When accessories are hung on a balanced arm, a motorised slide moves this weight along a beam to restore the balance.

- The slide's stroke is 680 mm, and the balance must shift by at least 10.7 kg m.
- The slide's rail is 50 mm wide. The carriage's top face is 36 mm above the beam and has four M6 threads, 56 mm apart along the beam and 34 mm across, right through its 11.9 mm.
- The cover's inside is 125 mm above the beam, and narrows to 64 mm either side of the centre line up there.
- At each end of the stroke, posts stand 87 mm from the weight's centre.
- The beam leans up to 50° either way and is jolted in transport.
- Nobody sees the part.
- 200 a year.

The balance sets the mass: 10.7 kg m over 0.68 m is 15.7 kg. Steel gets that into the cover, and bright square bar comes with four finished faces. I saw 165 mm off a 120 mm bar, which leaves 4.5 mm to the posts at each end of the stroke.

A solid block on top of the carriage would stand 156 mm above the beam and would not fit under the cover. So it straddles the slide. A channel 52 mm wide and 34 mm deep clears the rail by 1 mm a side and brings the block to 2 mm above the beam. Its top is then 122 mm up, 3 mm under the cover. About 16.2 kg is left.

Four M6 × 80 screws go down through the block. Their heads sit 16 mm deep in counterbores, so the threads bite 10 mm into the carriage and end 1.9 mm short of its underside.

CAD program (CadQuery, mm):

```python
"""Trim weight."""

import math
import cadquery as cq

CLEARANCE = {2.9: 3.4, 3: 3.4, 4: 4.5, 5: 5.5, 6: 6.6, 8: 9, 10: 11, 12: 13.5}
CAP_HEAD = {3: 5.5, 4: 7, 5: 8.5, 6: 10, 8: 13, 10: 16, 12: 18}  # ISO 4762

BEAM_Y = 233
BEAM_T = 8
BEAM_FACE = BEAM_Y + BEAM_T
TRIM_RAIL = (50, 24)
TRIM_CARRIAGE = (80, 12)
TRIM_SIZE = (165, 120, 120)
TRIM_NEAR, TRIM_FACE = BEAM_FACE + 2, BEAM_FACE + TRIM_RAIL[1] + TRIM_CARRIAGE[1]
TRIM_SCREW, TRIM_GRIP = 6, 70


def make_trim_weight():
    """It straddles its slide. x runs along the beam from the weight's centre; y points away from the beam, whose face lies at y = 241."""
    length, thick, wide = TRIM_SIZE
    slide = (
        cq.Workplane("ZX", origin=(0, TRIM_NEAR, 0))
        .rect(TRIM_RAIL[0] + 2, 2 * length)
        .extrude(TRIM_FACE - TRIM_NEAR)
    )
    return (
        cq.Workplane("ZX", origin=(0, TRIM_NEAR, 0))
        .rect(wide, length)
        .extrude(thick)
        .cut(slide)
        .faces(">Y")
        .workplane(origin=(0, 0, 0))
        .rarray(2 * 28, 2 * 17, 2, 2)
        .cboreHole(
            CLEARANCE[TRIM_SCREW],
            math.ceil(CAP_HEAD[TRIM_SCREW] + 1),
            TRIM_NEAR + thick - (TRIM_FACE + TRIM_GRIP),
        )
    )


result = make_trim_weight()
```
